Below the lowest fuel cell, this sheet passes 440 A from a thin embossed stainless sheet, 140 x 372 mm, on top, to a 124 x 240 mm copper collector beneath, and must let coolant into the embossed sheet's 61 ducts, 2 mm apart. From its centre, coolant manifolds of 40 x 28 mm open above at (-38, 166) and (38, -166), and galleries cross the duct ends at y = ±120.5, but of the hollows between only one, long and narrow, links manifold and gallery; below, O-rings of 32 mm bore seal D28 ports at (±44, ±166) and of 17 mm bore D14 ports at (0, ±173), at 1.7 bar. Insulating bars of 3 x 12 mm stand at x = ±69.5, y = ±41 and ±123; at the rear a spring blade, bowed to 0.38 mm, enters between the sheets at x = -50, y = 193, under a 0.15 mm hollow, and a 5 mm square thermistor sits at (62.5, 192); 500 a year.

The underside has to stay flat for the collector and the O-rings, so this sheet is not embossed. It is cut from 0.91 mm 316L, which withstands coolant and moist gas and can be welded to the sheet above.

Coolant paths are milled into the top instead. At each end three channels, 1.6 mm wide and 0.25 mm deep, lead from the manifold to the gallery, and two more run crosswise just beyond the duct ends, over the width of all 61, and share the flow out. Under them 0.66 mm of steel remains. This plate takes heat from one side only, so it needs about half a normal plate's coolant; the flow is to be tested.

The six ports are round and match the bores below, which leaves a flat ring of metal for each O-ring. Notches clear the guide bars by 0.25 mm at their inner faces.

Two tabs stand out at the rear. One carries the thermistor. The other has a groove 0.15 mm deep, which makes a 0.3 mm socket with the hollow above and grips the blade; its mouth slopes down to guide the blade in.

The model, in CadQuery:

```python
"""Lower end sheet."""

import cadquery as cq

SIDES = (1, -1)
END_SHEET_T = 0.91
CUT_PLAY = 0.5
STRAPS = 4
STRAP_PITCH = 82
STRAP_YS = [(k - (STRAPS - 1) / 2) * STRAP_PITCH for k in range(STRAPS)]
CELL_W, CELL_L, CELL_CORNER = 140, 372, 3
DUCTS = 61
DUCT_PITCH = 2
FAN_Y = 121
TUNNEL_PITCH = 4.5
PORT_Y = 166
PORTS = {"air": (38, 40), "hydrogen": (0, 24), "coolant": (-38, 40)}  # x and width at the rear; the front is turned by 180 degrees
BAR_X = 68
BAR_W = 12
BAR_T = 3
BAR_FLOAT = 0.8
BARS = [(side * (BAR_X + BAR_T / 2), y) for side in SIDES for y in STRAP_YS]
SENSE_TAB_W, SENSE_TAB_L = 18, 7
MOUTH_Y = CELL_L / 2 + SENSE_TAB_L
SOCKET_XS, SOCKET_W, SOCKET_L, SOCKET_H = (-50, -45, -40), 1.6, 6, 0.3  # places of three sockets across the tab; this sheet's groove is half of the first
RAMP_L, RAMP_H = 1.2, 0.25  # the mouth's half in an end sheet
CHANNEL_W, CHANNEL_YS, CHANNEL_MOUTH_Y, FEEDS = 1.6, (FAN_Y, 130), 155, 3  # coolant channels: width, y of the two headers, y at which the feeds start, and number of feeds
LOWER_CHANNEL_H = 0.25
LARGE_PORT = dict(size="G1", at=(44, PORT_Y), head=49, flats=44.5, corner=11, shank=44, bore=28, thread=33.25, core=30.4, pitch=2.309, depth=20, ring=32)
SMALL_PORT = dict(size="G1/2", at=(0, 173), head=35, flats=30.5, corner=6, shank=30, bore=14, thread=20.96, core=18.7, pitch=1.814, depth=16, ring=17)
PROBE_X = 62.5
PROBE_Y = 192
PROBE_TAB_W = 8


def sleeve_places(port):
    x, y = port["at"]
    return sorted({(side * x, end * y) for side in SIDES for end in SIDES})


def row(middle, pitch, count):
    return [middle + (k - (count - 1) / 2) * pitch for k in range(count)]


def cell_outline(play):
    outline = cq.Workplane("XY").rect(CELL_W, CELL_L).extrude(END_SHEET_T).edges("|Z").chamfer(CELL_CORNER)
    for x, y in BARS:
        notch_w = BAR_W + play + (0 if y == STRAP_YS[-1] else BAR_FLOAT)
        outline = outline.cut(cq.Workplane("XY").center(x, y).rect(BAR_T + play, notch_w).extrude(END_SHEET_T))
    tab = cq.Workplane("XY").center(SOCKET_XS[1], CELL_L / 2).rect(SENSE_TAB_W, 2 * SENSE_TAB_L).extrude(END_SHEET_T)
    return outline.union(tab)


def end_blank(ports):
    probe_tab = (
        cq.Workplane("XY")
        .center(PROBE_X, CELL_L / 2)
        .rect(PROBE_TAB_W, 2 * (PROBE_Y - CELL_L / 2) + PROBE_TAB_W)
        .extrude(END_SHEET_T)
        .edges("|Z")
        .fillet(1)
    )
    blank = cell_outline(play=CUT_PLAY).union(probe_tab)
    for port in ports:
        blank = blank.cut(cq.Workplane("XY").pushPoints(sleeve_places(port)).circle(port["bore"] / 2).extrude(END_SHEET_T))
    return blank


def coolant_channels(depth):
    """Three feeds from the coolant manifold, and headers across the field, the first under the gallery; the same at both ends."""
    top = cq.Workplane("XY", origin=(0, 0, END_SHEET_T))
    feed_end = CHANNEL_YS[0] + CHANNEL_W / 4  # the round end lies within the first header
    feed_y = (CHANNEL_MOUTH_Y + feed_end) / 2
    feed_xs = row(PORTS["coolant"][0], 2 * TUNNEL_PITCH, FEEDS)
    feeds = (
        top.pushPoints([(end * x, end * feed_y) for end in SIDES for x in feed_xs])
        .slot2D(CHANNEL_MOUTH_Y - feed_end + CHANNEL_W, CHANNEL_W, 90)
        .extrude(-depth)
    )
    headers = (
        top.pushPoints([(0, end * y) for end in SIDES for y in CHANNEL_YS])
        .slot2D((DUCTS - 1) * DUCT_PITCH + CHANNEL_W, CHANNEL_W)
        .extrude(-depth)
    )
    return feeds, headers


ports = (LARGE_PORT, SMALL_PORT)
socket_x = SOCKET_XS[0]
channel_h = LOWER_CHANNEL_H

floor = cq.Workplane("XY", origin=(socket_x, MOUTH_Y, END_SHEET_T - SOCKET_H / 2))
socket = floor.slot2D(2 * SOCKET_L, SOCKET_W, 90).extrude(SOCKET_H)
ramp_mouth = floor.slot2D(2 * RAMP_L, SOCKET_W, 90).val()
ramp = cq.Solid.extrudeLinear(ramp_mouth, [], cq.Vector(0, RAMP_L, -RAMP_H))

sheet = end_blank(ports).cut(socket).cut(cq.Workplane(obj=ramp))
for channels in coolant_channels(channel_h):
    sheet = sheet.cut(channels)

result = sheet
```
